This piece stays clamped on a router spindle while a dust hood slides off it along +x. Datum: spindle axis, z up from the hood's rim.

- Grips a slit sleeve, 99.1 mm at z 49.8 tapering to 98.6 at z 69, above a 101 mm flange; M8 × 35 cap screw and locknut.
- Completes the hood's front: 127 wide, end at x −60, corners R28, roof z 49, seam x −26.
- Hood roof, z 46.5 to 49, rests at (45, ±51).
- Hood rails, y ±59: z 23 rising 15° from x −23 to −18; z 31 from x 40 to 52.
- Hood catch posts: x 58 to 68, crest y ±54.6, 50° face, top z 40.
- Brush base inside the nose, 3.5 thick, M5 screws at y ±22, z 9.

Loads: 50 N along the spindle, 16 N along x, 26 N per roof rest, screw up to 1,000 N. Spanners need 75 mm. 50 °C. 20,000 a year.

Front, clamp and guide all stay behind when the hood leaves, so I make them one ABS injection moulding, drawn along the spindle axis. ABS is springy enough for the jaws and catches.

A 3.6 mm slit frees half the collar as two jaws and lets the hood's roof pass beneath them. The collar is 4.3 mm thick and 19.2 high: 1,000 N gives a mean of 12 MPa. The ears have R5 roots and a 6 mm gap, and hexagon pockets hold nut and screw head. Side slides form slits and pockets.

Two cheeks reach back to x 52, 87 mm apart for the spanners. A 0.3 mm pad on each, 8 mm across at the foot and z 46.2 to 46.5, carries the roof. Without the pads the roof drops 0.3 mm onto the bare cheeks, and the guide's play doubles to 0.6 mm. They stand at the height of the slit under the jaws, so the program adds them after the slit is cut. The front of the cheeks' lower edges climbs at 15°, 0.3 mm clear of the rails, so the guide loosens as the hood moves. Each cheek ends in an arm 22 mm long, 2.8 mm thick at its root and 1.2 mm at its tip, with a barb that reaches 2.3 mm inward past the post's crest. The arms lean in by 11° to find the hood on its return.

The part in CadQuery (millimetres):

```python
"""Clamp head."""

from math import cos, radians, sin, sqrt, tan
import cadquery as cq

WALL = 2.5
DRAFT, SEAT_DRAFT, BORE_DRAFT = 1, 0.75, 0.5
PLAY = 0.3
HALF_W = 63.5
NOSE_X = -60
CORNER_R = 28
ROOF_Z, EDGE_R = 49, 7.5
SPLIT_X, STEP_X, STEP_Y = -26, -22.5, 60.5  # stepped seam between nose and hood
OPENING_R, OPENING_ANGLE = 52, 10
SEAM_Z = 21  # level at which the hood's lower and upper halves meet; the ring is drawn up from here
LEDGE = 13.5  # length of the ribs from ring to cheek, before they are trimmed
PORT_X = 149
COLLAR_BORE, COLLAR_D, COLLAR_Z, COLLAR_EDGE_R = 98.6, 108, 69, 1.2  # the bore is narrowest at the top
JAW_X, JAW_Z = 8, ROOF_Z + 0.8  # the jaws are free from here on
EAR_X, EAR_Y, EAR_TOP_R, EAR_FOOT_R, EAR_ROOT_R, EAR_GAP = 66.5, 21, 7, 8, 5, 6
BOLT_X, BOLT_Z = 57.5, 59.3
BOLT_HOLE, NUT_POCKET, NUT_Y = 9, 13.3, 14
HEAD_Y = 12
GROOVES, GROOVE_W, GROOVE_H = [(52, -8.6), (52, 6.6)], 2.2, 17
FLANGE_D = 101  # the collar stands on the sleeve's flange
SHELF_Z = ROOF_Z - WALL - PLAY
RAIL_Z = SEAM_Z + 1
RAIL_TOP_Z = 31
WEDGE_ANGLE = 15
CHEEK_X, CHEEK_Y = 52, 44
LEAD_IN, ENTRY_ANGLE = 1.4, 30
RING_R, RING_T, RING_ANGLE = 52.2, 2.2, 64
RING_END = (RING_R * cos(radians(RING_ANGLE)), RING_R * sin(radians(RING_ANGLE)))
REST, REST_D = (45, 51), 8  # a low pad on each cheek, on which the hood's roof lies
BRACE_END = (48.5, 59)
TIES, TIE_T = (-11, 6), 2  # ribs from ring to cheek
ARM_Y = HALF_W - RAIL_TOP_Z * tan(radians(DRAFT)) - WALL - PLAY
ARM_END, ARM_T, ARM_ANGLE, TIP_T, TIP_Z = 74, 2.9, 11, 1.2, 38
BARB_X, BARB_Y, BARB, BARB_LAND, HOLD_ANGLE = 68, 52.3, 2.3, 0.8, 50
SCREW_Z = 9
END_SCREWS = (-22, 22)
SCREW_HOLE, SEAT_D, SEAT_RIM_D, SEAT = 5.5, 10, 12, 0.4


def lean(run, angle=DRAFT):
    return run * tan(radians(angle))


def both_sides(points):
    return [*points, *[(x, -y) for x, y in reversed(points)]]


def slab(x0, x1):
    """All that lies between two values of x."""
    return cq.Workplane().box(x1 - x0, 300, 400, centered=False).translate((x0, -150, -100))


def cone(d, z0, z1, draft):
    """An upright round of diameter d at z0 that narrows upward by the draft."""
    return cq.Workplane(obj=cq.Solid.makeCone(d / 2, d / 2 - lean(z1 - z0, draft), z1 - z0, cq.Vector(0, 0, z0)))


def flared_block(x, y, length, width, z0, z1):
    """An upright block, centred on x and y, that widens upward by the seat draft."""
    growth = 2 * lean(z1 - z0, SEAT_DRAFT)
    return (
        cq.Workplane(origin=(x, y, z0))
        .rect(length, width)
        .workplane(offset=z1 - z0)
        .rect(length + growth, width + growth)
        .loft()
    )


def with_screw_seats(piece):
    """The piece with a rimmed flat seat and a clearance hole at each brush screw in the nose."""
    seats = cq.Workplane("YZ", origin=(NOSE_X + SEAT, 0, SCREW_Z)).pushPoints([(y, 0) for y in END_SCREWS])
    return (
        piece.union(seats.circle(SEAT_RIM_D / 2).extrude(SEAT, both=True))
        .cut(seats.circle(SEAT_D / 2).extrude(-WALL))
        .cut(seats.circle(SCREW_HOLE / 2).extrude(WALL, both=True))
    )


def hood_form(inset):
    """The nose with its sides and roof carried straight on, as one solid, inset from the outside."""
    rim = (
        cq.Sketch()
        .rect(PORT_X - NOSE_X - 2 * inset, 2 * (HALF_W - inset))
        .vertices()
        .fillet(CORNER_R - inset)
    )
    return (
        cq.Workplane(origin=((NOSE_X + PORT_X) / 2, 0, 0))
        .placeSketch(rim)
        .extrude(ROOF_Z - inset, taper=DRAFT)
        .faces(">Z")
        .edges()
        .fillet(EDGE_R - inset)
    )


def nose_side(gap=0, stop_gap=0):
    """All that lies on the nose's side of the stepped seam. The step is the hood's stop."""
    radius, a, step = OPENING_R - gap, radians(OPENING_ANGLE), STEP_X - stop_gap
    seam = both_sides([(radius * sin(a), radius * cos(a)), (step, (radius - step * sin(a)) / cos(a)),
                       (step, STEP_Y - gap), (SPLIT_X - gap, STEP_Y - gap), (SPLIT_X - gap, 80), (-80, 80)])
    return (
        cq.Workplane()
        .moveTo(*seam[-1])
        .threePointArc((radius, 0), seam[0])
        .polyline(seam[1:], includeCurrent=True)
        .close()
        .extrude(COLLAR_Z, taper=DRAFT)
    )


def under_line(*points):
    """All that lies under a line through the points, seen from the side; it runs level beyond its ends."""
    return (
        cq.Workplane("XZ")
        .polyline([(-100, -1), (100, -1), (100, points[-1][1]), *reversed(points), (-100, points[0][1])])
        .close()
        .extrude(HALF_W, both=True)
    )


def under_cheeks():
    return under_line((SPLIT_X, RAIL_Z + PLAY), (SPLIT_X + lean(RAIL_TOP_Z - RAIL_Z, 90 - WEDGE_ANGLE), RAIL_TOP_Z + PLAY))


def guide_zone():
    """Cheeks and arms seen from the side: they slope to a narrow tip that finds the hood's mouth."""
    run, foot = lean(LEAD_IN, 90 - ENTRY_ANGLE), RAIL_TOP_Z + PLAY
    return (
        cq.Workplane("XZ")
        .polyline([(NOSE_X, 0), (ARM_END - 2 * run, foot - LEAD_IN), (ARM_END, foot + LEAD_IN), (ARM_END, TIP_Z), (CHEEK_X, SHELF_Z - LEAD_IN),
                   (CHEEK_X - 2 * run, SHELF_Z + LEAD_IN), (NOSE_X, SHELF_Z + LEAD_IN)])
        .close()
        .extrude(HALF_W, both=True)
        .cut(under_cheeks())
    )


def arms():
    """Two spring arms that lean in to lead the hood on, each with a barb that is steep where it holds and gentle where it enters."""
    root, heel = CHEEK_X - 2 * TIE_T, BARB + PLAY
    tip_y, root_y = (ARM_Y - lean(x - CHEEK_X, ARM_ANGLE) for x in (ARM_END, root))
    return (
        cq.Workplane(origin=(0, 0, RAIL_TOP_Z))
        .polyline([(root, root_y), (root, root_y - ARM_T), (BARB_X - lean(heel, 90 - HOLD_ANGLE), BARB_Y + heel), (BARB_X, BARB_Y),
                   (BARB_X + BARB_LAND, BARB_Y), (ARM_END, tip_y - TIP_T), (ARM_END, tip_y)])
        .close()
        .extrude(SHELF_Z - RAIL_TOP_Z, taper=BORE_DRAFT)
        .mirror("XZ", union=True)
    )


def bolt_room(reach):
    """The clamp screw's hole, with a hexagon pocket for the nut and a deeper one for its head."""
    room = cq.Workplane()
    for way, floor in ((-1, NUT_Y), (1, HEAD_Y)):
        hole = cq.Solid.makeCone(BOLT_HOLE / 2, BOLT_HOLE / 2 + lean(floor, BORE_DRAFT), floor,
                                 cq.Vector(BOLT_X, 0, BOLT_Z), cq.Vector(0, way, 0))
        pocket = (
            cq.Workplane(cq.Plane((BOLT_X, way * floor, BOLT_Z), (1, 0, 0), (0, way, 0)))
            .polygon(6, NUT_POCKET, circumscribed=True)
            .workplane(offset=reach - floor)
            .polygon(6, NUT_POCKET + 2 * lean(reach - floor, SEAT_DRAFT), circumscribed=True)
            .loft()
        )
        room = room.union(hole).union(pocket)
    return room


def ring():
    """An open ring under the collar, whose ends bend out to the cheeks, with ribs that keep these from twisting."""
    height = SHELF_Z - SEAM_Z
    start, rest, bend, far_bend, far_rest, end = both_sides([BRACE_END, REST, RING_END])
    path = (
        cq.Workplane(origin=(0, 0, SEAM_Z))
        .moveTo(*start)
        .lineTo(*rest)
        .lineTo(*bend)
        .threePointArc((-RING_R, 0), far_bend)
        .lineTo(*far_rest)
        .lineTo(*end)
        .wire()
        .val()
    )
    foot = path.offset2D(RING_T / 2)[0]
    top = path.offset2D(RING_T / 2 + lean(height, SEAT_DRAFT))[0].moved(cq.Location((0, 0, height)))
    ribs = cq.Workplane(obj=cq.Solid.makeLoft([foot, top]))
    for x, y in both_sides([(x, sqrt(RING_R**2 - x**2) + LEDGE / 2) for x in TIES]):
        ribs = ribs.union(flared_block(x, y, TIE_T, LEDGE, SEAM_Z, SHELF_Z))
    return ribs.intersect(hood_form(1.5 * WALL + PLAY).union(cone(COLLAR_D, SEAM_Z, SHELF_Z, -DRAFT)))


def collar_bore():
    """The seat for the sleeve, the room for its flange, and a groove that cores out each ear."""
    grooves = (
        cq.Workplane(origin=(-1.5 * GROOVE_W, 0, JAW_Z))
        .pushPoints(GROOVES)
        .slot2D(3 * GROOVE_W, GROOVE_W)
        .extrude(GROOVE_H, taper=SEAT_DRAFT)
    )
    return (
        cone(COLLAR_BORE + 2 * lean(COLLAR_Z - JAW_Z, SEAT_DRAFT), JAW_Z, COLLAR_Z, SEAT_DRAFT)
        .union(cone(FLANGE_D + 2 * PLAY + 2 * lean(JAW_Z - SEAM_Z, SEAT_DRAFT), SEAM_Z, JAW_Z, SEAT_DRAFT))
        .union(grooves)
    )


def ear_split():
    """The gap between the ears stays open when the clamp is tight."""
    return flared_block(EAR_X / 2, 0, EAR_X, EAR_GAP, JAW_Z, COLLAR_Z)


jaw_slit = (
    cq.Workplane("XZ")
    .center(JAW_X + EAR_X, (SHELF_Z + JAW_Z) / 2)
    .slot2D(2 * EAR_X, JAW_Z - SHELF_Z)
    .extrude(HALF_W, both=True)
)
plan = (
    cq.Sketch()
    .circle(COLLAR_D / 2)
    .push([(EAR_X / 2, 0)])
    .rect(EAR_X, 2 * EAR_Y)
    .reset()
    .clean()
    .vertices("<X")
    .fillet(EAR_ROOT_R)
)
collar = (
    cq.Workplane(origin=(0, 0, SHELF_Z))
    .placeSketch(plan)
    .extrude(COLLAR_Z - SHELF_Z, taper=DRAFT)
    .cut(jaw_slit)
)
collar = collar.faces(">X").edges("<Z").fillet(EAR_FOOT_R)
collar = collar.faces(">X").edges(">Z").fillet(EAR_TOP_R)
collar = collar.faces(">Z").edges("<X").fillet(COLLAR_EDGE_R)
cheek_zone = guide_zone().intersect(slab(NOSE_X, CHEEK_X))

# Nose, stepping in by one wall to the two cheeks that carry the hood and end in the detent arms
head = hood_form(0).intersect(nose_side(PLAY)).union(hood_form(WALL + PLAY).intersect(cheek_zone))
single_wall = nose_side(PLAY + WALL, WALL).intersect(slab(NOSE_X, STEP_X + 2 * WALL))
head = head.cut(hood_form(WALL).cut(cheek_zone.cut(single_wall)))
head = head.cut(hood_form(2 * WALL + PLAY))
head = head.cut(
    cq.Workplane(origin=(ARM_END / 2, 0, RAIL_TOP_Z))
    .rect(ARM_END, 2 * CHEEK_Y)
    .extrude(ROOF_Z - RAIL_TOP_Z, taper=DRAFT)
)
head = head.union(arms().intersect(hood_form(WALL + PLAY).intersect(guide_zone())))
# Collar, and the ring under it
head = head.union(ring().cut(under_cheeks())).union(collar).cut(collar_bore())
# Slit under the jaws, split between the ears
head = head.cut(jaw_slit).cut(ear_split()).cut(bolt_room(EAR_Y + EAR_ROOT_R))
# Pads for the hood's roof, added after the slit, which would take them off
for x, y in both_sides([REST]):
    head = head.union(cq.Solid.makeCone(REST_D / 2, REST_D / 2 - lean(PLAY, 90 - WEDGE_ANGLE), PLAY, cq.Vector(x, y, SHELF_Z)))

result = with_screw_seats(head)
```
